The hollow iron column of a mill-drill is open at the top and needs a lid against swarf and dropped screws. Distances run back from the front face of the column's dovetail.
- Column top: the dovetail is 70 mm wide and 12.5 mm deep. The body behind it is 100 mm wide and ends at 61 mm.
- Opening: 87 mm wide, from 19 to 54.5 mm.
- M4 threads, 9 mm deep: 20 mm to each side of the centre, at 10 mm.
- Behind the column, from 61 mm on, an electrical cabinet rises 4 mm above the column's top.
- In front, the motor's mounting plate passes about 11 mm ahead of the dovetail.
- The lid comes off when the head is lifted from the column.
- It carries no load beyond a tool laid on it. It is in plain sight, at hand height.
- 3,000 a year.

A flat plate does this job. It is laser-cut from mild steel, which needs no tool of its own at 3,000 a year, then tumbled and powder-coated because it is in view.

The outline follows the column in two steps: 72 mm wide over the dovetail, 1 mm past it on each side, and 100 mm over the body. It covers the opening and the column's rim and ends level with the dovetail's front face, clear of the passing motor plate. The rear edge stops at 60.7 mm, 0.3 mm short of the cabinet, so the lid drops in without scraping it.

The thickness is 3 mm because the two M4 screws are countersunk: their heads take 2.5 mm, so they lie flush and nothing catches a sleeve. Both screws sit at the front, where the column has solid iron for the threads. The rear simply rests on the back wall. The outer corners are rounded by 1 mm.

CAD program (CadQuery, mm):

```python
"""Column cap; the dovetail's front face lies at y = 170, the column's top at z = 0."""

import cadquery as cq

CLEAR = {3: 3.4, 4: 4.5, 5: 5.5, 6: 6.6, 8: 9, 10: 11}
SUNK_HEAD = 2.24  # ISO 10642, in diameters
COLUMN_CAP_TAP = 4
THROAT, COLUMN_FLAT, COLUMN_BACK, COLUMN_HALF = 170, 182.5, 231, 50
COLUMN_CAP_T = 3
Z_WAY_HALF = 36

COLUMN_CAP_SCREWS = [(x, 180) for x in (-20, 20)]

# The right half of the outline
half = [
    (Z_WAY_HALF, THROAT),
    (Z_WAY_HALF, COLUMN_FLAT),
    (COLUMN_HALF, COLUMN_FLAT),
    (COLUMN_HALF, COLUMN_BACK - 0.3),
]

cap = (
    cq.Workplane("XY")
    .polyline(half + [(-x, y) for x, y in reversed(half)])
    .close()
    .extrude(COLUMN_CAP_T)
)

# Inner corners, then outer corners
cap = cap.edges(
    cq.selectors.BoxSelector(
        (-Z_WAY_HALF - 1, COLUMN_FLAT - 1, 0),
        (Z_WAY_HALF + 1, COLUMN_FLAT + 1, COLUMN_CAP_T),
    )
).fillet(1.5)
cap = cap.edges("|Z and (<X or >X or <Y)").fillet(1)

# Holes for ISO 10642 screws
cap = (
    cap.faces(">Z")
    .workplane(origin=(0, 0, COLUMN_CAP_T))
    .pushPoints(COLUMN_CAP_SCREWS)
    .cskHole(CLEAR[COLUMN_CAP_TAP], SUNK_HEAD * COLUMN_CAP_TAP, 90)
)

result = cap
```
